This is the middle of a quadcopter that stands nose up. It houses the battery and carries four motors. Make 300 a year, for dry, sunny weather. Heights are from the ground, radii from the long axis, in mm.

- 151.5: tail, 88 across, eight M3 at radius 40.4, 21° either side of x and y. Also a flat metal cross on the diagonals, M3 at radii 39 and 116, with a 4 wide slot from 46 to 80 in each arm. At 100 a 2.5 x 1 tie goes round each arm and its motor's 9 wide lead. Each arm pushes up with 14 N at radius 140. Separate pods join beyond 123.
- 243: battery tray, four M3 at radius 36, on the diagonals.
- 321: power socket, M3 at x 31, y ±16.
- 348: nose, 88 across, 86 inside. Its 6.6 wide tongue turns on a 2.5 x 18 screw at y -40.6, height 343.6. A 10 wide barb catches at +y, 343.4. A stay cord ties at radius 40.6, bearing 160°, height 334.

Boards in the tail need air.

The motors' thrust decides the shape. Tube and wings are one ASA print, so no joint sits at the root, where 14 N x 96 mm = 1.34 N m arrives. The root is 100 mm deep with two 0.9 mm skins, which gives about 0.45 MPa. The body stands on its rear face in the printer, so the layers run along the span.

The tube's wall is 1 mm, two beads of 0.5 mm, with three hoops inside and a thicker rim. The wings are hollow except for a rib and a boss at each tip screw. Each ends in a 6 mm spigot for its pod.

Tray and socket bosses slope down into the wall and print without support. Four ramps between the wings lead air under a lip into the tail. At the mouth, a lip centres the nose, and the rim is rounded about the hinge so that the nose can swing. The screw's far lug has a 2 mm pilot hole, in which it forms its own thread.

The model, in CadQuery:

```python
"""Centre body."""

import math
import cadquery as cq

TUBE_R = 44
WALL = 1.0
TAIL_SEAM = 151.5
NOSE_SEAM = 348
GAP = 0.3  # between printed faces that slide together
BAND_R, BAND_H = 41, 3  # stiff band on each side of the tail seam
RIM_Z, RIM_GROOVE = 336, 0.3  # a fine line runs round the tube behind its mouth
RIM_WALL = 1.3
HOOPS, HOOP_H = (200, 240, 290), 0.6  # ribs inside the tube, as deep as the band
SIDES = (0, 90, 180, 270)
WINGS = (45, 135, 225, 315)
MOTOR_R = 140
WING_HALF = 7
WING_ROOT, WING_TIP = 36, 134.5
WING_APEX = 251.5  # where the leading edge meets the tube
SWEEP = 37
CREASE_ROOT, CREASE_TIP = 176, 165  # full thickness lies behind these heights
EDGE_LAND, TRAILING_LAND = 1.5, 1.2
ROOT_FILLET = 6
SKIN = 0.9
WING_CELLS = ((TUBE_R + 0.2, 84), (85, 119))  # hollows on both sides of a rib
CELL_VENT, WING_FLOOR = 3, 0.9
POD_R = 16.5
POD_JOINT, POD_JOINT_ARC = 123, 85  # with its pods the body would not fit the printer's bed: they part flush, along the edge of the blend
POD_LAP, LAP_PLAY, LAP_LEAD_IN = 6, 0.15, 0.3
ROOT_SCREW_R, TIP_SCREW_R = 39, 116  # a straight driver passes the motor's bell
ARM_SLOT = (48, 78)
TIE_R = 100
TIE_T = 1
TIE_NOTCH = 3
INTAKE_LIP, INTAKE_FRONT = 160.5, 184
INTAKE_REAR_W, INTAKE_FRONT_W = 15.6, 12.6
INTAKE_STEP, INTAKE_DEPTH = 2, 6.5
TAIL_SCREW_R, TAIL_SCREW_OFF = 40.4, 21  # degrees to each side of an intake
NOSE_TIP = 427.6
HINGE_Y, HINGE_Z = -40.6, 343.6
TONGUE_W = 6.6
HINGE_POCKET, HINGE_SEAT = 6, 6.4  # the pocket for the screw's head, and its floor
HINGE_OUTLET, HINGE_THREAD_END = 3, 10  # beyond the tongue, the screw's hole breaks out of the tube as a small oval
HINGE_BORE = 2.8
HINGE_PILOT = 2
STAY_R, STAY_BEARING, STAY_EYES, EYE_D, EYE_T = 40.6, 160, (334, 362), 2, 4
LATCH_CATCH = 343.4
LATCH_END = 338
LATCH_PLAY = 0.4
BARB_W = 10
M3_INSERT = 4
M3_INSERT_L = 5
M3_BOSS = 8
BOSS_H = 8
INSERT_ROOM = 1.5
SHELF_Z = 246
SHELF_T = 3
SHELF_SCREW_R = 36
SOCKET_X = 31
SOCKET_Z = 321
SOCKET_SCREWS = 32
PHASE_D = 2.8
LEAD_SLEEVE = 0.3
LEAD_W = 3 * PHASE_D + 2 * LEAD_SLEEVE


def polar(r, angle):
    """The point r out along that bearing."""
    return (r * math.cos(math.radians(angle)), r * math.sin(math.radians(angle)))


TAIL_SCREWS = [side + way * TAIL_SCREW_OFF for side in SIDES for way in (-1, 1)]


def turned(outline, angle=360):
    """A round piece, from the (radius, height) corners of its half section."""
    return cq.Workplane("XZ").polyline(outline).close().revolve(angle, (0, 0, 0), (0, 1, 0))


def aerofoil(r, base, crease, edge, half, land):
    """A section across a wing at radius r: parallel from base to crease, then two curves that close on a narrow land."""
    bend = crease + 0.45 * (edge - crease)
    return (
        cq.Workplane("YZ", origin=(r, 0, 0))
        .moveTo(-land / 2, edge)
        .bezier([(-half, bend), (-half, crease)], includeCurrent=True)
        .lineTo(-half, base)
        .lineTo(half, base)
        .lineTo(half, crease)
        .bezier([(half, bend), (land / 2, edge)], includeCurrent=True)
        .close()
    )


def wing_section(r, base=TAIL_SEAM, skin=0.0):
    """The section of the +x wing at radius r, or of the room that lies inside a skin of it."""
    edge = WING_APEX - (r - TUBE_R) * math.tan(math.radians(SWEEP))
    crease = CREASE_ROOT + (CREASE_TIP - CREASE_ROOT) * (r - WING_ROOT) / (WING_TIP - WING_ROOT)
    solid_edge = skin * max((edge - crease) / 11, 2)
    return aerofoil(r, base, crease, edge - solid_edge, WING_HALF - skin, TRAILING_LAND if skin > 0 else EDGE_LAND)


def wing(r0, r1, base=TAIL_SEAM, skin=0.0):
    sections = [wing_section(r, base, skin).val() for r in (r0, r1)]
    return cq.Workplane(obj=cq.Solid.makeLoft(sections, True))


def hoop(inner, outer, z, high, slope=0):
    """A ring whose underside falls toward the outside by slope."""
    run = slope * (outer - inner)
    return turned([(inner, z), (outer, z - run), (outer, z + high), (inner, z + high)])


def round_the_axis(shape, angles):
    return cq.Workplane().newObject([shape.val().rotate(cq.Vector(0, 0, 0), cq.Vector(0, 0, 1), a) for a in angles])


def root_edges(part, skin):
    """The edges along which the wings grow out of the tube, but for those in their flat end faces."""

    def at_root(edge):
        p = edge.positionAt(0.5)
        return 30 < math.hypot(p.x, p.y) < TUBE_R + 0.01 and abs(abs(p.x) - abs(p.y)) < 1.45 * WING_HALF and skin[0] < p.z < skin[1]

    return part.edges().filter(at_root)


def intake(grow=0.0):
    """The ramp of the intake on the +x side, which leads under its lip into the tail; grow gives the walls round it."""
    back, front = TAIL_SEAM if grow else TAIL_SEAM - 1, INTAKE_FRONT + grow
    rear, nose = INTAKE_REAR_W / 2 + grow, INTAKE_FRONT_W / 2 + grow
    plan = (
        cq.Workplane("YZ", origin=(30, 0, 0))
        .polyline([(-rear, back), (rear, back), (rear, INTAKE_LIP), (nose, front), (-nose, front), (-rear, INTAKE_LIP)])
        .close()
        .extrude(20)
        .edges("|X")
        .edges(">Z")
        .fillet(3 + grow)
    )
    step = TUBE_R - INTAKE_STEP - grow
    lip = [(TUBE_R + 2, back - 1)] if grow else [(BAND_R, back - 1), (BAND_R, INTAKE_LIP), (TUBE_R + 2, INTAKE_LIP)]
    profile = (
        cq.Workplane("XZ")
        .polyline([(step - INTAKE_DEPTH, back - 1), *lip, (TUBE_R + 2, front + 1), (step, front + 1), (step - INTAKE_DEPTH, INTAKE_LIP - 1)])
        .close()
        .extrude(INTAKE_REAR_W, both=True)
    )
    ramp = plan.intersect(profile)
    if grow:
        ramp = ramp.intersect(cq.Workplane().circle(TUBE_R - 0.3).extrude(NOSE_SEAM))
    return ramp


def wall_boss(x, y, top):
    """A boss at x, y that stands out from the tube's +x wall, on a slope that prints without support."""
    reach = TUBE_R - x + M3_BOSS / 2
    foot = top - BOSS_H + 1
    slope = (
        cq.Workplane("XZ", origin=(0, y, 0))
        .polyline([(x - M3_BOSS, top + 1), (x - M3_BOSS, foot + 1.2 * M3_BOSS / 2), (TUBE_R, foot - 1.2 * reach), (TUBE_R, top + 1)])
        .close()
        .extrude(M3_BOSS, both=True)
    )
    return (
        cq.Workplane(origin=(x + 10, y, top))
        .slot2D(20 + M3_BOSS, M3_BOSS)
        .extrude(-BOSS_H - 1.2 * reach)
        .intersect(cq.Workplane().circle(TUBE_R - 0.5).extrude(NOSE_SEAM))
        .intersect(slope)
        .cut(cq.Workplane(origin=(x, y, top)).circle(M3_INSERT / 2).extrude(-M3_INSERT_L - INSERT_ROOM))
    )


def stay_eye(z):
    """A rib inside the wall, through which the nose's stay cord is tied."""
    wall, tip = TUBE_R - WALL / 2, STAY_R - 3
    return (
        cq.Workplane("XZ")
        .polyline([(wall, z - 10), (wall, z + 6), (tip, z + 2), (tip, z - 3)])
        .close()
        .moveTo(STAY_R, z)
        .circle(EYE_D / 2)
        .extrude(EYE_T / 2, both=True)
        .rotate((0, 0, 0), (0, 0, 1), STAY_BEARING)
    )


def past_joint(out=0.0):
    """All that lies beyond the curved face in which the +x wing meets its pod, or beyond one so much further out."""
    return cq.Workplane("XZ", origin=(POD_JOINT + POD_JOINT_ARC, 0, TAIL_SEAM)).circle(POD_JOINT_ARC - out).extrude(1.5 * POD_R, both=True)


def wing_end(skin, start, end, base=TAIL_SEAM):
    """What lies inside a skin of the +x wing, from start to end past the pod's joint."""
    return wing(TIP_SCREW_R, MOTOR_R, base, skin).intersect(past_joint(start)).cut(past_joint(end))


def spigot():
    """The end of the +x wing that lies inside its pod."""
    return (
        wing_end(SKIN + LAP_PLAY, -1, POD_LAP, TAIL_SEAM - 1)
        .faces("%CYLINDER")
        .faces(">X")
        .edges()
        .filter(lambda e: abs(e.positionAt(0.5).y) > TRAILING_LAND)
        .chamfer(LAP_LEAD_IN)
    )


def make_centre_body():
    """Tube and wings in one piece."""
    base = TAIL_SEAM - 10
    outside = wing(WING_ROOT, WING_TIP, base).cut(past_joint()).union(spigot())
    body = cq.Workplane(origin=(0, 0, base)).circle(TUBE_R).extrude(NOSE_SEAM - base)
    body = body.union(round_the_axis(outside, WINGS))
    body = root_edges(body, (base + 1, WING_APEX + 1)).fillet(ROOT_FILLET)
    body = body.cut(cq.Workplane().rect(2 * MOTOR_R, 2 * MOTOR_R).extrude(TAIL_SEAM))
    bore, rim = TUBE_R - WALL, TUBE_R - RIM_WALL
    body = body.cut(turned([(0, TAIL_SEAM), (BAND_R, TAIL_SEAM), (BAND_R, TAIL_SEAM + BAND_H), (bore, TAIL_SEAM + 2 * BAND_H), (bore, RIM_Z - 3), (rim, RIM_Z - 2), (rim, NOSE_SEAM), (0, NOSE_SEAM)]))
    for z in HOOPS:
        body = body.union(hoop(BAND_R, TUBE_R - WALL / 2, z, HOOP_H, 1))
    body = body.cut(hoop(TUBE_R - RIM_GROOVE, TUBE_R + 1, RIM_Z, 2 * RIM_GROOVE))

    # The wings are hollow; each has a boss for the arm's screw, a slot for the lead's tie and a vent
    rooms = wing(TIP_SCREW_R, MOTOR_R, TAIL_SEAM + WING_FLOOR, 2 * SKIN + LAP_PLAY)
    for cell in WING_CELLS:
        rooms = rooms.union(wing(*cell, TAIL_SEAM + WING_FLOOR, SKIN))
    openings = (
        cq.Workplane(origin=(0, 0, TAIL_SEAM))
        .moveTo(TIE_R, 0)
        .rect(TIE_NOTCH, LEAD_W + 2 * (TIE_T + GAP))
        .moveTo(sum(ARM_SLOT) / 2, 0)
        .circle(CELL_VENT / 2)
        .extrude(2 * WING_FLOOR)
    )
    tip_screw = cq.Workplane(origin=(TIP_SCREW_R, 0, TAIL_SEAM))
    rooms = (
        rooms.union(openings)
        .cut(tip_screw.rect(M3_BOSS, 2 * WING_HALF).extrude(M3_INSERT_L + INSERT_ROOM))
        .union(cq.Workplane(origin=(TIP_SCREW_R, 0, TAIL_SEAM)).circle(M3_INSERT / 2).extrude(M3_INSERT_L + INSERT_ROOM))
    )
    body = body.cut(round_the_axis(rooms, WINGS))

    # Intakes
    body = body.union(round_the_axis(intake(SKIN), SIDES))
    body = body.cut(round_the_axis(intake(), SIDES))

    # Bosses for the tail and the frame
    tail_screws = [polar(TAIL_SCREW_R, a) for a in TAIL_SCREWS]
    root_screws = [polar(ROOT_SCREW_R, a) for a in WINGS]
    bosses = (
        cq.Workplane(origin=(0, 0, TAIL_SEAM))
        .pushPoints(tail_screws)
        .circle(M3_BOSS / 2)
        .extrude(M3_INSERT_L + INSERT_ROOM)
        .union(
            cq.Workplane(origin=(0, 0, TAIL_SEAM))
            .polarArray(ROOT_SCREW_R + 5, WINGS[0], 360, 4)
            .slot2D(10 + M3_BOSS, M3_BOSS)
            .extrude(M3_INSERT_L + INSERT_ROOM)
        )
        .intersect(cq.Workplane().circle(TUBE_R - 0.5).extrude(NOSE_SEAM))
    )
    inserts = (
        cq.Workplane(origin=(0, 0, TAIL_SEAM))
        .pushPoints(tail_screws + root_screws)
        .circle(M3_INSERT / 2)
        .extrude(M3_INSERT_L + INSERT_ROOM)
    )
    body = body.union(bosses).cut(inserts)

    # Bosses for the battery tray and the XT90 socket
    body = body.union(round_the_axis(wall_boss(SHELF_SCREW_R, 0, SHELF_Z - SHELF_T), WINGS))
    for side in (1, -1):
        body = body.union(wall_boss(SOCKET_X, side * SOCKET_SCREWS / 2, SOCKET_Z))

    # A lip centres the nose, clear of the hinge and the latch
    lip = bore - GAP
    lip_outline = [(bore + 0.5, NOSE_SEAM - 5), (bore + 0.5, NOSE_SEAM), (lip, NOSE_SEAM), (lip, NOSE_SEAM + 2), (lip - 0.4, NOSE_SEAM + 3), (lip - 0.4 - WALL, NOSE_SEAM + 3), (lip - 0.4 - WALL, NOSE_SEAM - 2)]
    for start in (-10, 104):
        body = body.union(turned(lip_outline, 86).rotate((0, 0, 0), (0, 0, 1), start))

    # Hinge lugs: the rim is rounded about the pin, so that the nose can swing
    swing = NOSE_SEAM - HINGE_Z
    lugs = (
        cq.Workplane("YZ")
        .polyline([(-TUBE_R, NOSE_SEAM), (-TUBE_R, HINGE_Z - 14), (HINGE_Y + swing, HINGE_Z - swing), (HINGE_Y + swing, NOSE_SEAM)])
        .close()
        .extrude(TUBE_R, both=True)
        .intersect(cq.Workplane().circle(TUBE_R - 0.5).extrude(NOSE_TIP))
    )
    rounding = (
        cq.Workplane("YZ", origin=(0, HINGE_Y, HINGE_Z))
        .center(-5, 5)
        .rect(10, 10)
        .extrude(TUBE_R / 2, both=True)
        .cut(cq.Workplane("YZ", origin=(0, HINGE_Y, HINGE_Z)).circle(swing - GAP).extrude(TUBE_R, both=True))
    )
    tongue = cq.Workplane(origin=(0, HINGE_Y, HINGE_Z - TUBE_R - HINGE_Y - 0.4)).rect(TONGUE_W + 2 * GAP, 12).extrude(12)
    body = body.union(lugs).cut(rounding).cut(tongue)
    for x, length, diameter in (
        (-HINGE_SEAT, HINGE_SEAT, HINGE_BORE),
        (0, HINGE_THREAD_END, HINGE_PILOT),
        (-HINGE_SEAT - 25, 25, HINGE_POCKET),
        (HINGE_THREAD_END, 25, HINGE_OUTLET),
    ):
        body = body.cut(cq.Workplane("YZ", origin=(x, HINGE_Y, HINGE_Z)).circle(diameter / 2).extrude(length))
    body = body.union(stay_eye(STAY_EYES[0]))

    # Window for the latch
    window = cq.Workplane(origin=(0, TUBE_R, LATCH_END - 0.5)).rect(BARB_W + 1, 6).extrude(LATCH_CATCH + LATCH_PLAY - LATCH_END + 0.5)
    return body.cut(window)


result = make_centre_body()
```
